This is the carriage that a lead screw pushes along to raise a scissor lift; 300 a year. Heights are from the base plate, y from the centreline, x from the carriage's middle, away from the motor.

It rides on two 10 mm rods at y = ±13.5, height 9, in pressed bronze bushes of 12 mm outside diameter, 8 mm long. The screw's axis is at height 20.5. Its nut has a 14 mm body, 22 mm long, and a flange on the motor side with M3 threads at y = ±15.5. The arms bear on faces at y = ±36 and turn on 8 mm shoulder screws at height 14. 6 mm of shoulder is left for you, then 11 mm of M6. A 3 x 3 mm magnet faces down at x = 3, y = -33, over switches 0.6 mm proud of the plate.

The push reaches 860 N. We need 111 mm of travel within 137 mm between stops. The bushes need oiling from above.

The nut pushes 6.5 mm above the arm pivots, so 860 N tips the carriage with 5.6 N m. The bushes must resist that, and they belong as far apart as the length allows. The stops leave 26 mm, and I use 24 mm. With a bush at each end of both bores, their centres are 16 mm apart.

The body is milled and bored from 6061-T6, 72 mm wide. It starts 1.5 mm above the plate, which clears the switches by 0.9 mm, and ends at 30 mm.

The nut's bore is 14.5 mm, so the nut can find the screw's own axis before its flange is tightened. The M3 screws go in from the far side, where a key reaches them, with their heads sunk below the face. Each arm screw gets an 8 mm pilot, 6 mm deep, so that its shoulder takes the load.

Two 3 mm oil holes lead from the top into the 8 mm space between the bushes. The magnet's hole has 0.1 mm of play for glue.

The part in CadQuery (millimetres):

```python
"""Lower slider. Its pivot holes and oil holes open into the room between the guide bushes."""

import math
import cadquery as cq

PLATE_T = 8
PIVOT_H = 14
INNER_Y = 36  # half width of what carries the inner arms
END_PIN = 8
PIVOT_PILOT, PIVOT_THREAD, PIVOT_DRILL = 6, 18.5, 20.1  # the pilot bears the arm's load
ROD_H = 9
LOWER_ROD_Y = 13.5
SLIDER_T, SLIDER_GAP, LOWER_SLIDER_H = 24, 1.5, 30
OIL_D, OIL_Y, OIL_CUP = 3, 11, 0.8
GUIDE_SEAT = 12
AXIS_Z = 28.5
JACK_D = 2.845
NUT_D = 14
NUT_SCREW_Y = 15.5
NUT_SCREW_SINK = 3.3
HALL_Y, MAGNET_X, MAGNET_D = -33, 3, 3  # a switch trips 3 mm from the magnet, whose south pole is down
NUT_PLAY = 0.5  # the nut finds the screw's axis before its flange is tightened
EDGE = 0.5
MAGNET_SEAT = MAGNET_D + 0.1
TAP_DRILL = {2: 1.6, 2.5: 2.05, 3: 2.5, 4: 3.3, 5: 4.2, 6: 5, JACK_D: 2.25}
CLEAR = {2: 2.4, 2.5: 2.9, 3: 3.4, 4: 4.5, 5: 5.5}
CBORE = {2.5: 5, 3: 6, 4: 7.5, 5: 9}
POINT = math.tan(math.radians(20))  # a 140 degree drill's tip, in radii
AXIS_H = AXIS_Z - PLATE_T
SIDES = (-1, 1)


def pivot_hole():
    """Pilot and thread for an ISO 7379 shoulder screw."""
    lead = 0.3
    pilot, thread, drill = END_PIN / 2, 6 / 2, TAP_DRILL[6] / 2
    return (
        cq.Workplane("XY", origin=(0, INNER_Y, PIVOT_H))
        .polyline([
            (0, 0),
            (pilot + lead, 0),
            (pilot, -lead),
            (pilot, -PIVOT_PILOT),
            (thread, -PIVOT_PILOT),
            (thread, -PIVOT_THREAD),
            (drill, -PIVOT_THREAD),
            (drill, -PIVOT_DRILL),
            (0, -PIVOT_DRILL - drill * POINT),
        ])
        .close()
        .revolve(360, (0, 0), (0, 1))
    )


part = (
    cq.Workplane("XY", origin=(0, 0, SLIDER_GAP))
    .box(SLIDER_T, 2 * INNER_Y, LOWER_SLIDER_H - SLIDER_GAP, centered=(True, True, False))
    .faces("<X or >X").edges().chamfer(EDGE)
)

# guide bushes and nut
part = (
    part.copyWorkplane(cq.Workplane("YZ", origin=(SLIDER_T / 2, 0, 0)))
    .pushPoints([(s * LOWER_ROD_Y, ROD_H) for s in SIDES])
    .hole(GUIDE_SEAT)
    .pushPoints([(0, AXIS_H)])
    .hole(NUT_D + NUT_PLAY)
    .faces("<X or >X").edges("%CIRCLE").chamfer(0.3)
)

pivot = pivot_hole()
part = part.cut(pivot).cut(pivot.mirror("XZ"))

# nut screws
part = (
    part.copyWorkplane(cq.Workplane("YZ", origin=(SLIDER_T / 2, 0, 0)))
    .pushPoints([(s * NUT_SCREW_Y, AXIS_H) for s in SIDES])
    .cboreHole(CLEAR[3], CBORE[3], NUT_SCREW_SINK)
)

# oil holes
part = (
    part.copyWorkplane(cq.Workplane("XY", origin=(0, 0, LOWER_SLIDER_H)))
    .pushPoints([(0, s * OIL_Y) for s in SIDES])
    .cskHole(OIL_D, OIL_D + 2 * OIL_CUP, 90, depth=LOWER_SLIDER_H - ROD_H)
)

magnet = (
    cq.Workplane("XY", origin=(MAGNET_X, HALL_Y, SLIDER_GAP))
    .circle(MAGNET_SEAT / 2)
    .extrude(MAGNET_D)
)

result = part.cut(magnet)
```
